A robot's arm stands on a turntable in the front deck. This part keeps the turntable's bearing in the deck and gives its seal a surface to run on.

1. The bearing's outer ring spans 105.4 to 116 mm across and lies flush with the deck's top. The inner ring turns and must not be touched.
2. The deck has eight M3 threads on a 127 mm circle.
3. A turning neck of 106 mm rises through the middle. Its groove, 103.9 mm across at the bottom, holds an O-ring of 1.5 mm cord, 2.2 mm above the deck.
4. A turning disc of 150 mm passes 5 mm above the deck.
5. The arm tilts the bearing with up to 220 N m.
6. Rain and hosing; 60 a year.

The job is to press on one bearing ring and nothing else. A foot from 110 to 115.8 mm across stands on the outer ring, while the face over the deck is set back by 0.15 mm. Tightening the screws therefore always loads the ring. Flange sealant fills the gap over the deck, and the screws are set in it, so that no water gets round the O-ring. Inside the foot the underside is relieved by 0.5 mm.

The bore of 106.4 mm stays outside the inner ring and leaves the O-ring 1.25 mm of its 1.5 mm cord, a squeeze of 17 %. The part is 4 mm high, which leaves 1 mm under the disc, so the M3 heads are countersunk.

The tilting moment lifts the foot's outer edge with 4 x 220,000/(115.8 x 8) = 950 N at the most loaded screw. The thin ring tips until its rim rests on the deck, 5 mm outside the screws and 10.6 mm outside that edge, so the screw is pulled with 950 x 10.6/5 = 2,014 N. That is 400 MPa on its 5.03 mm2, which an M3 of class 10.9 carries. A ring with a bore, a foot and a rim is turning work: it is made from 6061-T6 tube, 137 mm outside, and anodised.

The part in OpenSCAD (millimetres):

```openscad
// Turret retainer.

$fn = 96;

TURRET_SEAL_D = 106;
SCREW = 3;
SCREW_CLEARANCE = 3.4;
NIP = 0.15;  // by which the face over the deck is set back from the foot
TURRET_RING_PCD = 127;
TURRET_RING_COUNT = 8;
TURRET_RING_START = 22.5;

outside = 137;
shaft = TURRET_SEAL_D;
ring = 110;
thickness = 4;
outer_chamfer = 0.5;
inner_chamfer = 0.4;
eps = 0.01;

module circle_of(pcd, count, start = 0) {
    for (k = [0 : count - 1])
        rotate([0, 0, start + 360 * k / count])
            translate([pcd / 2, 0, 0])
                children();
}

// Countersunk hole going down from z = 0.
module countersunk(m, clearance, depth) {
    head = 2.24 * m;
    sink = (head - clearance) / 2;
    translate([0, 0, -depth])
        cylinder(d = clearance, h = depth);
    translate([0, 0, -sink])
        cylinder(d1 = clearance, d2 = head + 2 * eps, h = sink + eps);
}

// Half section of the ring.
module section() {
    bore = shaft + 0.4;
    foot = ring + 5.8;
    polygon([
        [ring / 2, 0],
        [foot / 2, 0],
        [foot / 2, NIP],
        [outside / 2, NIP],
        [outside / 2, thickness - outer_chamfer],
        [outside / 2 - outer_chamfer, thickness],
        [bore / 2 + inner_chamfer, thickness],
        [bore / 2, thickness - inner_chamfer],
        [bore / 2, 0.5],
        [ring / 2, 0.5]
    ]);
}

difference() {
    rotate_extrude($fn = 360)
        section();
    translate([0, 0, thickness])
        circle_of(TURRET_RING_PCD, TURRET_RING_COUNT, TURRET_RING_START)
            countersunk(SCREW, SCREW_CLEARANCE, thickness);
}
```
